This part frames the hatch where customers take their cup from a kiosk. Datum: x and z from the mouth's centre, y back from the front skin's rear face.

- Skin: mouth 172 x 192, R22; M4 studs 33.5 long at x ±104, z −108 and 120; a 2.9 tapping screw enters at (0, 123).
- Glass, 5 thick, on the skin: cut away within x ±116, up to z 131. Cover its edge.
- Light ring, 25 deep from the skin: outside 180 x 200, inside 164 x 184. Below it a lamp, 116 x 20 x 6; lead at (−50, −104).
- Flap, 186 x 206, centred on (0, 2), shuts against the rear. 2.9 screws, 9.5 long, through 2 mm plates: hinge (±35, 125), latch (−110, ±14). 4.2 screws, which reach 9.5 deep: switch (101, −61) and (101, −39). Flap screw heads, 1.65 high: (±35, 97).
- Deck at z −130.5; its rim reaches −120.5 at y 1.5 to 3.
- The latch may pull 190 N rearward.
- 200 a year.

A mould won't pay at 200 a year, so I rout the bezel from ABS sheet and drill it in a jig. It is 30 mm deep, which leaves 3.5 mm of stud for a nut.

Its front 5.5 mm is a foot of 230 × 246 that passes inside the glass and stands on the skin. Behind, it grows to 244 × 260 and covers the glass edge by 6 mm. The half millimetre over the glass means that the nuts clamp plastic to steel and never squeeze the pane. At the bottom the same step clears the deck's rim.

The ring drops into a pocket with 0.3 mm of play, against a lip 5 mm thick. The lip's other side is the flap's stop. The lamp's pocket opens into the ring's lower edge.

Pilot holes 11 mm deep give the latch's screws over 7 mm of thread. Two shallow recesses take the flap's screw heads, so that it shuts flat.

CAD program (CadQuery, mm):

```python
"""Hatch bezel. The skin's rear face lies at y = 1.5, and the mouth's centre at z = 880."""

import cadquery as cq

SIDES = (1, -1)
SKIN = 1.5
GLASS = 5
SWITCH_SCREWS = [(7, -11), (7, 11)]
HATCH_W, HATCH_Z, HATCH_R, HATCH_DEPTH, HATCH_LAP = 244, (757, 1017), 25, 30, 6
MOUTH, MOUTH_Z, MOUTH_R = (172, 192), 880, 22
HATCH_STUDS, HATCH_SCREW = [(x, z) for x in (-104, 104) for z in (772, 1000)], (0, 1003)
HATCH_BACK = SKIN + HATCH_DEPTH
FLAP_T = 6
FLAP_PIVOT = (0, HATCH_BACK + FLAP_T + 1, 992)
FLAP_SCREW_X = 35


def oblong(w, h, r, at, start, end):
    """A block with rounded corners, centred on at (x, z), from y = start to y = end."""
    block = cq.Workplane("XY").box(w, end - start, h, centered=(True, False, True))
    return block.edges("|Y").fillet(r).translate((at[0], start, at[1]))


CLEAR = {2.5: 2.9, 3: 3.4, 4: 4.5, 5: 5.5, 6: 6.6, 8: 9}


def hole(at, along, d, depth):
    """A drilled hole with its pointed end, running along +y (1) or -y (-1)."""
    return (
        cq.Workplane("XY", origin=at)
        .polyline([(0, 0), (d / 2, 0), (d / 2, along * depth), (0, along * (depth + 0.3 * d))])
        .close()
        .revolve(360, (0, 0), (0, 1))
    )


def shift(spots, at):
    return [(at[0] + u, at[1] + v) for u, v in spots]


HINGE_SCREW_Z = (FLAP_PIVOT[2] + 13, FLAP_PIVOT[2] - 15)
LATCH_AT = (-110, 880)
FLAP_SWITCH_AT = (108, 830)
LATCH_SCREWS = shift([(0, -14), (0, 14)], LATCH_AT)
RING_W, RING_DEPTH = 8, 25
RING_BOTTOM = MOUTH_Z - (MOUTH[1] + RING_W) / 2
HATCH_CABLE, LAMP_POCKET = (-50, RING_BOTTOM - 4), (124, 20, 4.5, (0, RING_BOTTOM + 2))
BEZEL = (HATCH_W, HATCH_Z[1] - HATCH_Z[0], HATCH_R, (0, sum(HATCH_Z) / 2))
REBATE = (HATCH_LAP + 1, GLASS + 0.5)  # the step round the pane's edge, with 1 mm to spare beside the pane and 0.5 mm behind it
BEZEL_FOOT = (BEZEL[0] - 2 * REBATE[0], BEZEL[1] - 2 * REBATE[0], HATCH_R - REBATE[0], BEZEL[3])


def mouth(by, start, end):
    return oblong(MOUTH[0] + 2 * by, MOUTH[1] + 2 * by, MOUTH_R + by, (0, MOUTH_Z), start, end)


BEZEL_HOLES = [
    *[hole((x, HATCH_BACK, z), -1, CLEAR[4], HATCH_DEPTH + 1) for x, z in HATCH_STUDS],
    *[hole((x, HATCH_BACK, z), -1, 2.3, 11) for x, z in [(side * FLAP_SCREW_X, HINGE_SCREW_Z[0]) for side in SIDES] + LATCH_SCREWS],
    *[hole((side * FLAP_SCREW_X, HATCH_BACK, HINGE_SCREW_Z[1]), -1, 6.5, 1.9) for side in SIDES],
    *[hole((FLAP_SWITCH_AT[0] - u, HATCH_BACK, FLAP_SWITCH_AT[1] + v), -1, 3.3, 12) for u, v in SWITCH_SCREWS],
    hole((HATCH_CABLE[0], HATCH_BACK, HATCH_CABLE[1]), -1, CLEAR[4], 7),
    hole((HATCH_SCREW[0], SKIN, HATCH_SCREW[1]), 1, 2.3, 11),
]


def make_hatch_bezel():
    bezel = (
        oblong(*BEZEL_FOOT, SKIN, SKIN + REBATE[1])
        .union(oblong(*BEZEL, SKIN + REBATE[1], HATCH_BACK))
        .cut(mouth(RING_W / 2 + 0.3, SKIN, SKIN + RING_DEPTH))
        .cut(oblong(*LAMP_POCKET, SKIN, SKIN + RING_DEPTH))
        .cut(mouth(-RING_W / 2, SKIN, HATCH_BACK))
    )
    for drilled in BEZEL_HOLES:
        bezel = bezel.cut(drilled)
    return bezel


result = make_hatch_bezel()
```
